Inside a robot's wrist, this part brings the drive of the tool axis from a belt pulley to a mitre gear. Datum: the gear pair's crossing point, z toward the pulley; mm.

- Mitre gear: 10 bore, from z 14 to 34, pitch radius 18, key 3 × 3 × 12.
- Two ball bearings, 12 × 28 × 8, at z 34 to 42 and z 58 to 66. Their outer rings slide in the housing, so the inner rings must be fixed on this part.
- Pulley: 12 bore, from z 66 to 88, key 4 × 4 × 12.
- Gear and pulley are each held by a screw in the end.
- Torque up to 2.9 N m, speed up to 5,000 rpm, reversing often.
- 300 a year.

Gear, bearings and pulley go on from both ends, so the shaft steps down both ways from a 16 mm collar between the bearings. It is turned from 42CrMo4.

Each end screw is to clamp its gear or pulley, the inner ring behind it and the collar into one stack. For that, the shaft stops 1 mm short of the outer faces, at z 15 and 87. Each bearing seat also ends 0.5 mm inside its ring's outer face, at z 34.5 and 65.5, as a ring may be up to 0.12 mm narrower than 8 mm. With a seat that runs to z 34, flush with the ring, the gear would stop on the shaft's step and leave such a ring unclamped. At z 34.5, the step still lies 0.38 mm inside the narrowest ring. The bearing seats are 12.01 mm, a light press. The gear's seat is 9.98 mm and the pulley's 11.98 mm, so both slide on.

The weakest place is the 10 mm end beside its key. With 8.2 mm of depth left, 2.9 N m makes about 30 MPa in torsion. The tooth force of 160 N, up to 20 mm away, adds about 60 MPa in bending. The end threads are M4 and M5. They run in under the key seats, and leave 1 mm of steel or more between thread and seat.

The part in build123d (millimetres):

```python
"""Cross shaft."""

import math
from typing import NamedTuple
from build123d import *

def on_x(x, y=0, z=0, way=1):
    return Plane((x, y, z), x_dir=(0, 1, 0), z_dir=(way, 0, 0))


def on_z(z, x=0, y=0, way=1):
    return Plane((x, y, z), x_dir=(1, 0, 0), z_dir=(0, 0, way))


class Holes(NamedTuple):
    """A pattern of like holes in a face, whose normal points out of the metal."""
    face: Plane
    at: tuple
    d: float
    depth: float
    kind: str = "drill"  # drill, tap or ream
    through: bool = True
    sink: tuple = (0, 0)  # counterbore: diameter, depth
    fine: float = 0  # pitch, if not coarse

    @property
    def pitch(self):
        return self.fine or PITCH[self.d]

    @property
    def drill_d(self):
        return self.d - self.pitch if self.kind == "tap" else round(self.d) - (0.2 if self.d < 13 else 0.5) if self.kind == "ream" else self.d

    @property
    def drill_depth(self):
        return self.depth + (3 * self.pitch if self.kind == "tap" else 1.5 if self.kind == "ream" else 0)


def taps(face, at, d, depth, through=False, fine=0):
    return Holes(face, at, d, depth, "tap", through, fine=fine)


def ramp_rise(length):
    return length * math.tan(math.radians(RAMP_ANGLE))


PITCH = {3: 0.5, 4: 0.7, 5: 0.8, 6: 1, 8: 1.25, 10: 1.5, 12: 1.75, 16: 2, 20: 2.5}
KEY = {10: (3, 1.2), 12: (4, 1.5), 14: (5, 2), 22: (6, 2.5), 35: (10, 3)}  # DIN 6885 by shaft: width, height over the shaft
CENTRE = ((0, 0),)
LEAD_IN = 0.5
TIGHT = 0.01
RAMP_ANGLE = 20
DRILL_POINT = 140
SHAFT_BEARING = (12, 28, 8)
PULLEY_Y = (75, 77, 88)
BEVEL_FRONT = 14
BEVEL_BACK = 34
BEVEL_BORE = 10


class Turned(NamedTuple):
    """A lathe piece along z from start: (diameter, up to z) outside and inside."""
    start: float
    outside: tuple
    inside: tuple = ()
    ramp: float = 0  # length of the lead-in for a seal's lip, at the far end


# Each bearing seat ends 0.5 inside its ring's outer face, so that gear and pulley clamp the rings
CROSS_SHAFT = Turned(BEVEL_FRONT + 1, ((BEVEL_BORE - 0.02, BEVEL_BACK + 0.5), (SHAFT_BEARING[0] + TIGHT, 42), (16, 58), (SHAFT_BEARING[0] + TIGHT, 65.5),
                                       (SHAFT_BEARING[0] - 0.02, PULLEY_Y[2] - 1)))
CROSS_SHAFT_TAPS = (taps(on_z(BEVEL_FRONT + 1, way=-1), CENTRE, 4, 10), taps(on_z(PULLEY_Y[2] - 1), CENTRE, 5, 11))
CROSS_SHAFT_KEYS, KEY_L = ((BEVEL_BORE, 26), (SHAFT_BEARING[0], 74)), 12  # shaft, middle


def outline(*corners):
    """A closed sketch through corners (u, v) or (u, v, fillet radius)."""
    points = [tuple(corner[:2]) for corner in corners]
    if sum(a[0] * b[1] - a[1] * b[0] for a, b in zip(points, points[1:] + points[:1])) < 0:
        points.reverse()
    with BuildSketch() as sketch:
        Polygon(*points, align=None)
        for u, v, radius in (corner for corner in corners if len(corner) == 3 and corner[2]):
            fillet(sketch.vertices().sort_by_distance((u, v, 0))[0], radius)
    return sketch.sketch


def spin(plane, corners, mode=Mode.ADD):
    """Revolves corners (radius, height, fillet) about the plane's normal."""
    section = Plane(plane.origin, x_dir=plane.x_dir, z_dir=-plane.y_dir)
    revolve(section * outline(*corners), Axis(plane.origin, plane.z_dir), mode=mode)


def hole_cutter(holes):
    r, (sink_d, sink_depth) = holes.d / 2, holes.sink
    corners = [(0, 1), (sink_d / 2, 1), (sink_d / 2, -sink_depth), (r, -sink_depth)] if sink_d else [(0, 1), (r, 1)]
    if holes.through:
        corners += [(r, -holes.depth - 0.5), (0, -holes.depth - 0.5)]
    else:
        core = holes.drill_d / 2
        point = core / math.tan(math.radians(DRILL_POINT / 2))
        corners += dict.fromkeys([(r, -holes.depth), (core, -holes.depth), (core, -holes.drill_depth), (0, -holes.drill_depth - point)])
    with BuildPart() as cutter:
        spin(Plane.XY, corners)
    return cutter.part


def drill(*patterns):
    for holes in patterns:
        cutter = hole_cutter(holes)
        with Locations(*(holes.face.location * Pos(u, v) for u, v in holes.at)):
            add(cutter, mode=Mode.SUBTRACT)


def contour(start, steps, inside=False, ramp=0):
    """(radius, z) along one side of a turned piece, each proud corner chamfered."""
    way, points = (1 if inside else -1), []
    for k, (d, end) in enumerate(steps):
        r, begin = d / 2, steps[k - 1][1] if k else start
        proud = [not 0 <= j < len(steps) or way * (steps[j][0] - d) > 3 * LEAD_IN for j in (k - 1, k + 1)]
        points += [(r + way * LEAD_IN, begin), (r, begin + LEAD_IN)] if proud[0] else [(r, begin)]
        points += [(r, end - LEAD_IN), (r + way * LEAD_IN, end)] if proud[1] else [(r, end)]
    if ramp:
        points[-2:] = [(r, end - ramp), (r - ramp_rise(ramp), end)]
    return points


def turn(sizes):
    inside = contour(sizes.start, sizes.inside, True) or [(0, sizes.start), (0, sizes.outside[-1][1])]
    spin(Plane.XY, contour(sizes.start, sizes.outside, ramp=sizes.ramp) + inside[::-1])


def key_floor(shaft):
    return shaft / 2 + KEY[shaft][1] - KEY[shaft][0]


with BuildPart() as shaft:
    turn(CROSS_SHAFT)
    for d, middle in CROSS_SHAFT_KEYS:
        with BuildSketch(on_x(key_floor(d), 0, middle)):
            SlotOverall(KEY_L, KEY[d][0], rotation=90)
        extrude(amount=KEY[d][0], mode=Mode.SUBTRACT)
    drill(*CROSS_SHAFT_TAPS)

result = shaft.part
```
